- Inner half of a camera's two-armed yoke: it holds the head's two bushes and closes the outer shell between the arms.
- Datum: crossing of the tilt axis and the upright turning axis.
- Shell: open from below; inside each arm it is 26.4 mm wide at the tilt axis and ends 34.6 mm out.
- Head: side bosses reach 29.9 mm out; its dome swings 37 mm below the datum.
- Bushes: spigots 11.5 mm across, from 30.15 to 33.4 mm out. Three keys, 2.4 wide, reach 6.6 radius: one up, two at 45 degrees below level. Snap barbs fore and aft sit at 32.3, 6.2 radius.
- Carrier plate: three seats 43.5 below, at (14.5, 8.5), (-14.5, 8.5) and (0, -13.5), y along the tilt axis; 2 mm screws from below.
- A 1.8 mm cable climbs one arm and enters the outer end of its bush from below.
- Each bush passes on 0.5 N m from a hand.

The sockets face outward, so two slides can form them from outside. That makes this a normal injection moulding in white ABS, matched to the visible shell.

- A U-shaped skin, 1.5 mm thick, with faces starting 59.8 mm apart. Its saddle lies 38.4 mm below the axis and is dished, so the dome clears it by over 1 mm.
- Sockets 11.6 mm across with 2.2 mm walls. The keyways take the stop's torque: 0.5/(3 x 0.0062) = 27 N on each key, about 11 MPa.
- Ledges 0.2 mm short of the barbs let the bushes snap home.
- A channel 5 mm wide runs from 19 mm below the axis up to each socket, for the cable.
- Three bosses, 4.4 mm across, under the saddle take the screws.
- The edge stands 0.1 mm off the shell, so the seam stays a hairline and the piece still slides in.

The part in OpenSCAD (millimetres):

```openscad
// Saddle liner. The origin lies on the upright turning axis, 89 mm below the datum; z points up and y along the tilt axis.

$fn = 96;
eps = 0.01;

WALL = 1.6;
DRAFT = 0.7;
PILOT = 1.6;
PILOT_DEPTH = 5.2;
BOSS_D = 4.4;
FIT = 0.1;
TILT_Z = 89;
BASE_D = 74;
SKIN_DRAFT = 0.6;
SEAM_Z = 26.3;
SEAM_GAP = 0.4;
LINER_SCREWS = [[14.5, 8.5], [-14.5, 8.5], [0, -13.5]];
LINER_BOSS_Z = 45.5;
YOKE_WALL = 1.5;
ARM_R = 15.2;
ARM_GAP = 59.8;
SHOULDER_INSIDE = [[38, 40.9], [30.1, 42.6], [24.3, 46.2], [19, 52.6], [15.7, 61.6], [13.9, 74], [13.2, TILT_Z]];
// the curve's tangents at these points, per mm of chord
SHOULDER_TANGENTS = [[-0.98686, 0.09869], [-0.92914, 0.37123], [-0.76477, 0.66221], [-0.49376, 0.84788],
                     [-0.23116, 1.06621], [-0.06894, 0.62257], [-0.07619, 2.53958]];
SADDLE_Z = 50.6;
SADDLE_RISE = 11.8;
SADDLE_CORNER = 12;
DISH_Z = 140;  // centre of the saddle's dish, which clears the dome
LINER_PLAY = 0.1;  // between the liner's edge and the shell
LINER_GATE = [6, 0];  // the pip that it is gated on
SOCKET_D = 11.6;  // in the liner, for the bushes
SOCKET_WALL = 2.2;
SOCKET_Y = [30.15, 33.4];
KEY_W = 2.5;  // its keyways
KEY_R = 6.65;
KEY_ANGLES = [90, 225, 315];
CHANNEL_Z = 70;
CABLE_NOTCH = 5;
FINGER_W = 3;
FINGER_Y = [27.2, 32.3];
SKIRT_Z = SEAM_Z + SEAM_GAP;

function lean(length, angle = DRAFT) = length * tan(angle);

function skin_r(z) = BASE_D / 2 - lean(z, SKIN_DRAFT);

// A point on the cubic from p to q with tangents m and n, t from 0 to 1.
function cubic(p, q, m, n, t) =
    p + (q - p) * t * t * (3 - 2 * t)
    + norm(q - p) * (m * t * (1 - t) * (1 - t) - n * t * t * (1 - t));

function spline(points, tangents, steps = 10) = [
    for (i = [0 : len(points) - 2], k = [0 : steps - 1])
        cubic(points[i], points[i + 1], tangents[i], tangents[i + 1], k / steps),
    points[len(points) - 1]
];

// Round posts or pockets along z with draft, d across at the tip.
module posts(spots, d, root, tip) {
    h = abs(tip - root);
    wide = d / 2 + lean(h);
    for (p = spots)
        translate([p[0], p[1], min(root, tip)])
            cylinder(h = h, r1 = tip > root ? wide : d / 2, r2 = tip > root ? d / 2 : wide);
}

// Blind holes with draft for thread-forming screws, d across half way down.
module pilots(spots, d, mouth, floor_z) {
    posts(spots, d - lean(floor_z - mouth), mouth - eps, floor_z);
}

// The cone, cut by a side profile that ends in the arms' round tops.
module yoke_block(wall, profile) {
    top = TILT_Z + ARM_R + 1;
    end = profile[len(profile) - 1];
    rise = end[0] - 0.1;
    r = (end[0] * end[0] + rise * rise) / (2 * rise);
    centre_z = end[1] + rise - r;
    start = asin((end[1] - centre_z) / r);
    steps = 30;
    half = concat(
        [[0, 0], [profile[0][0], 0]],
        spline(profile, SHOULDER_TANGENTS),
        [for (i = [1 : steps]) let (a = start + (90 - start) * i / steps)
            [r * cos(a), centre_z + r * sin(a)]]
    );
    intersection() {
        translate([0, 0, SKIRT_Z])
            cylinder(h = top - SKIRT_Z, r1 = skin_r(SKIRT_Z) - wall, r2 = skin_r(top) - wall, $fn = 240);
        rotate([90, 0, 0])
            linear_extrude(height = 2 * BASE_D, center = true)
                for (side = [0, 1])
                    mirror([side, 0])
                        polygon(half);
    }
}

// Section of the U, y across and z up, with rounded lower corners.
module gap_section(wall) {
    half = ARM_GAP / 2 + wall;
    bottom = SADDLE_Z - wall;
    top = DISH_Z - 10;
    rise = SADDLE_RISE - 0.3 * wall;
    corner_z = bottom + rise;
    wide = half + lean(top - corner_z, SKIN_DRAFT);
    corner = SADDLE_CORNER + wall;

    r = (half * half + rise * rise) / (2 * rise);
    centre_z = bottom + r;
    // where the floor's arc runs into the corner's
    reach = half * cos(SKIN_DRAFT) + (centre_z - corner_z) * sin(SKIN_DRAFT) - corner;
    meet = -SKIN_DRAFT - acos(reach / (r - corner));
    corner_c = [(r - corner) * cos(meet), centre_z + (r - corner) * sin(meet)];
    steps = 20;
    side = concat(
        [for (i = [0 : steps]) let (a = -90 + (meet + 90) * i / steps)
            [r * cos(a), centre_z + r * sin(a)]],
        [for (i = [1 : steps]) let (a = meet + (-SKIN_DRAFT - meet) * i / steps)
            corner_c + corner * [cos(a), sin(a)]],
        [[wide, top]]
    );
    hull() {
        polygon(side);
        mirror([1, 0]) polygon(side);
    }
}

// The dished U between the arms, or one that is so much larger.
module yoke_gap(wall) {
    translate([0, 0, DISH_Z])
        rotate([90, 0, 0])
            rotate([0, 0, -120])
                rotate_extrude(angle = 60, $fn = 360)
                    translate([DISH_Z, 0])
                        rotate(90)
                            gap_section(wall);
}

// Round with three keys, which clock a bush and carry the stop's torque.
module socket_section() {
    circle(d = SOCKET_D);
    intersection() {
        circle(r = KEY_R);
        for (angle = KEY_ANGLES)
            rotate(angle)
                translate([0, -KEY_W / 2])
                    square([SOCKET_D, KEY_W]);
    }
}

// On the tilt axis, z outward through the arm on each side, y up.
module on_arms(offset_z) {
    for (turn = [0, 180])
        translate([0, 0, TILT_Z])
            rotate([90, 0, turn])
                translate([0, 0, offset_z])
                    children();
}

// The saddle and the arms' inner faces. It goes into the shell from below.
module saddle_liner() {
    root = SOCKET_Y[0] + 0.5;
    back = SOCKET_Y[0] + YOKE_WALL + 0.15;
    drop = TILT_Z - CHANNEL_Z;
    difference() {
        union() {
            difference() {
                union() {
                    intersection() {
                        yoke_block(YOKE_WALL + LINER_PLAY, [for (p = SHOULDER_INSIDE) p - [LINER_PLAY, 0]]);
                        yoke_gap(YOKE_WALL);
                    }
                    posts(LINER_SCREWS, BOSS_D, LINER_BOSS_Z + 10, LINER_BOSS_Z);
                    posts([LINER_GATE], 2.2, LINER_BOSS_Z + 10, LINER_BOSS_Z);
                }
                yoke_gap(0);
                pilots(LINER_SCREWS, PILOT, LINER_BOSS_Z, LINER_BOSS_Z + PILOT_DEPTH);
            }
            on_arms(root)
                linear_extrude(height = SOCKET_Y[1] - root) {
                    circle(r = SOCKET_D / 2 + SOCKET_WALL);
                    translate([-(CABLE_NOTCH + 2) / 2, -drop])
                        square([CABLE_NOTCH + 2, drop]);
                }
        }
        on_arms(back)
            translate([-CABLE_NOTCH / 2, -drop - eps, 0])
                cube([CABLE_NOTCH, drop + eps, SOCKET_Y[1] - back + eps]);
        on_arms(FINGER_Y[1] - 2 * FIT)  // ledges for the barbs
            translate([-SOCKET_D, -(FINGER_W + 0.8) / 2, 0])
                cube([2 * SOCKET_D, FINGER_W + 0.8, WALL]);
        on_arms(SOCKET_Y[0] - 1)
            linear_extrude(height = 5)
                socket_section();
    }
}

saddle_liner();
```
